Lower half of a drone's hub; it locates six arms and carries a payload. Heights are from the arms' axes, radii from the centre.

- Arms: 10 mm square ±0.05, every 60 degrees, inner ends at radius 23. Upright 3.4 mm holes at 35, 45.5 and 56.
- M3 screws from above at 35 and 56, tips at -8.3, 400 N each.
- Inserts: M3 x 3, flange 5.5 x 0.6, for a 4 mm hole.
- Upper plate: underside at +5.3, pressing on the arms at +5. Its lugs, 10.1 wide, enter above each arm line at radius 17 to 19, down to +2.3.
- Its outline: hexagon, 121 across flats between arms, cut square at 65.5 on the arms. Openings: 16 mm central hexagon; between arms, radius 41 to 53, 8.5 off the arm axes, with a 6 mm middle bar.
- Payload: six M3 threads facing down, midway between arms at radius 39; 40 N in all.
- Worst landing: 428 N up at an outer screw, 388 N down at that arm's inner end.
- Outdoors, wet. 5,000 a year.

The plate has to space six arms exactly and hold threads that are pulled both ways. I mould it in PA6-GF30 with a straight pull, so the arms lie in open channels and no slides are needed.

Each channel is 10.1 mm wide at its floor and opens by half a degree a side, with a lead-in at the top. The walls, about 2.4 mm thick at the root, end at +5, which is 0.3 mm short of the upper plate. The screws therefore clamp the arms, not the walls.

The floor under an arm is 3.3 mm thick, so a 3 mm insert sits flush outside and stays clear of the tube. Its flange is recessed in the outer face, where the screw draws it home. The payload holes are plain, through a 2.4 mm deck; those flanges lie on top, so the load seats them.

A low wall stops each arm 0.4 mm beyond its nominal end, near enough for the screws to find their holes. Between the arms the deck is opened with windows to save mass and pass leads.

CAD program (CadQuery, mm):

```python
"""Hub bottom plate. The lower deck, with six walled channels that space the arms at 60 degrees, and open bays between them."""

import math
import cadquery as cq

ARMS = 6
ARM_ANGLES = [-90 + i * 360 / ARMS for i in range(ARMS)]
BAY_HALF_ANGLE = 180 / ARMS
TUBE = 10
ARM_START = 23  # radius of the inner end
END_HOLE = 12  # from an arm's end to its first hole
END_PLAY = 0.4  # between an arm's inner end and its stop wall, so that the screws find their holes
HOLE_PITCH = 10.5
HUB_HOLES = [ARM_START + END_HOLE + i * HOLE_PITCH for i in range(3)]  # the middle one is a spare
FITTING = 15  # outside
SCREWED_HEIGHT = 16  # over both hub plates; the screws end flush
BUSH_SIDE = 8.3  # from the arm's axis to the face that holds the bushes
CORE_DRAFT = 0.5
EDGE = 0.6  # radius of outside edges and of the roots of walls
SOCKET_CORNER = 0.4  # radius along the channels' floors, under the 0.5 of the tube's corners
GUIDE_FIT = 10.1  # width of an arm channel at its floor
LEAD_IN = 0.6
HUB_FLATS = 121
HUB_CORNER = 65.5  # radius of the channels' mouths
DECK = 2.4
CENTRE_HOLE = 16  # hexagon, across flats
CLAMP_GAP = 0.3  # the channels' walls end this far under the top deck, so that the screws close the plates on the arms alone
CHANNEL_END = 11  # radius to which the arm channels are cored
STOP_WALL, STOP_HEIGHT = 2, 2.5  # a low wall brings the arm's holes near the hub's when it is laid in
LUG_RADIUS = 18
LUG_HEIGHT = 3
SPOKE = 17  # deck left under each arm, between the windows
TRIANGLE_BASE = 33  # radii along the middle of a bay
WINDOW_FROM, WINDOW_TO = 41, 53
WINDOW_BAR = 6
WINDOW_CORNER = 0.8
ACCESSORY_RADIUS = 39  # six free M3 bushes open downward, for a battery tray or a gimbal; their flanges lie inside, on the deck
BUSH_FLANGE_HEIGHT = 0.6
BUSH_SEAT = 4  # the insert maker's hole; the insert's knurl of 4.6 melts in
BUSH_RECESS = 5.6
HALF, HEAD_SIDE = FITTING / 2, SCREWED_HEIGHT - BUSH_SIDE
HUB_FLOOR, HUB_SPLIT = DECK - BUSH_SIDE, HEAD_SIDE - DECK  # the inner faces of the two decks
WALL_TOP = HUB_SPLIT - CLAMP_GAP
BAY_ANGLES = [angle + BAY_HALF_ANGLE for angle in ARM_ANGLES]


def at_height(z, x=0):
    return cq.Workplane("XY", origin=(x, 0, z))


def polar(radius, angle):
    return (radius * math.cos(math.radians(angle)), radius * math.sin(math.radians(angle)))


def turned(tool, angle):
    return tool.rotate((0, 0, 0), (0, 0, 1), angle)


def rounded(points):
    return cq.Sketch().polygon([*points, points[0]]).vertices().fillet(WINDOW_CORNER)


def bay_sketch(inset, outer):
    """The wedge between two arms, about +X: inset from both arms' axes, and reaching out to outer."""
    tip = inset / math.sin(math.radians(BAY_HALF_ANGLE))
    side = (outer - tip) * math.tan(math.radians(BAY_HALF_ANGLE))
    return rounded([(tip, 0), (outer, -side), (outer, side)])


def edge_window(side):
    """One of the two windows at the edge of a bay about +X; side is 1 or -1."""
    tip = SPOKE / 2 / math.sin(math.radians(BAY_HALF_ANGLE))
    slope = math.tan(math.radians(BAY_HALF_ANGLE))
    return rounded(
        [
            (WINDOW_FROM, side * WINDOW_BAR / 2),
            (WINDOW_TO, side * WINDOW_BAR / 2),
            (WINDOW_TO, side * (WINDOW_TO - tip) * slope),
            (WINDOW_FROM, side * (WINDOW_FROM - tip) * slope),
        ]
    )


def hexagon(flats):
    """The corners of a hexagon that turns its flats to the bays."""
    return [polar(flats / 2 / math.cos(math.radians(BAY_HALF_ANGLE)), angle) for angle in ARM_ANGLES]


def hub_outline():
    flat = HUB_FLATS / 2
    half_angle = math.radians(BAY_HALF_ANGLE)
    side = (HUB_CORNER - flat * math.cos(half_angle)) / math.sin(half_angle)
    radius, turn = math.hypot(flat, side), math.degrees(math.atan2(side, flat))
    return rounded([polar(radius, angle + t) for angle in BAY_ANGLES for t in (-turn, turn)])


def hub_deck():
    """The deck: the centre hole, and in each bay two edge windows for leads and straps, and a triangular window."""
    deck = at_height(HUB_FLOOR).placeSketch(hub_outline()).extrude(-DECK).faces("<Z").edges().fillet(EDGE)
    deck = deck.cut(at_height(HUB_FLOOR).polyline(hexagon(CENTRE_HOLE)).close().extrude(-DECK))
    windows = (
        at_height(HUB_FLOOR)
        .placeSketch(bay_sketch(SPOKE / 2, TRIANGLE_BASE), edge_window(1), edge_window(-1))
        .extrude(-DECK)
    )
    for angle in BAY_ANGLES:
        deck = deck.cut(turned(windows, angle))
    return deck


def along_arms(radii):
    return [polar(r, angle) for angle in ARM_ANGLES for r in radii]


def accessory_places():
    return [polar(ACCESSORY_RADIUS, angle) for angle in BAY_ANGLES]


bay = (
    at_height(HUB_FLOOR)
    .placeSketch(bay_sketch(HALF, HUB_CORNER))
    .extrude(SCREWED_HEIGHT, taper=-CORE_DRAFT)
    .faces("<Z")
    .edges()
    .fillet(EDGE)
)

channel = (
    at_height(-TUBE / 2, CHANNEL_END + HUB_CORNER / 2)
    .placeSketch(cq.Sketch().rect(HUB_CORNER, GUIDE_FIT).vertices().fillet(EDGE))
    .extrude(SCREWED_HEIGHT, taper=-CORE_DRAFT)
    .faces("<Z")
    .edges()
    .fillet(SOCKET_CORNER)
)
lead_in = (  # lead-in for the arm
    at_height(WALL_TOP - LEAD_IN, LUG_RADIUS - LUG_HEIGHT + HUB_CORNER / 2)
    .rect(HUB_CORNER, TUBE)
    .workplane(offset=2 * LEAD_IN)
    .rect(HUB_CORNER + 4 * LEAD_IN, TUBE + 4 * LEAD_IN)
    .loft(ruled=True)
)
channel = channel.union(lead_in)

wall_height = WALL_TOP - HUB_FLOOR
centre_hole = (
    at_height(HUB_FLOOR)
    .polyline(hexagon(CENTRE_HOLE))
    .close()
    .workplane(offset=wall_height)
    .polyline(hexagon(CENTRE_HOLE + 2 * wall_height * math.tan(math.radians(CORE_DRAFT))))
    .close()
    .loft(ruled=True)
)
stop = at_height(-TUBE / 2, ARM_START - END_PLAY - STOP_WALL / 2).rect(STOP_WALL, TUBE + STOP_WALL).extrude(STOP_HEIGHT)
bush_seats = (  # stepped holes, from the deck's outer face
    at_height(-BUSH_SIDE)
    .pushPoints(along_arms(HUB_HOLES))
    .circle(BUSH_RECESS / 2)
    .extrude(BUSH_FLANGE_HEIGHT)
    .pushPoints(along_arms(HUB_HOLES))
    .circle(BUSH_SEAT / 2)
    .extrude(HALF)
)

plate = at_height(HUB_FLOOR).placeSketch(hub_outline()).extrude(wall_height, taper=CORE_DRAFT)
plate = plate.cut(centre_hole)
for angle in BAY_ANGLES:
    plate = plate.cut(turned(bay, angle))
for angle in ARM_ANGLES:
    plate = plate.cut(turned(channel, angle))
for angle in ARM_ANGLES:
    plate = plate.union(turned(stop, angle))
plate = plate.union(hub_deck()).cut(bush_seats)
plate = plate.copyWorkplane(at_height(HUB_FLOOR)).pushPoints(accessory_places()).hole(BUSH_SEAT)

result = plate
```
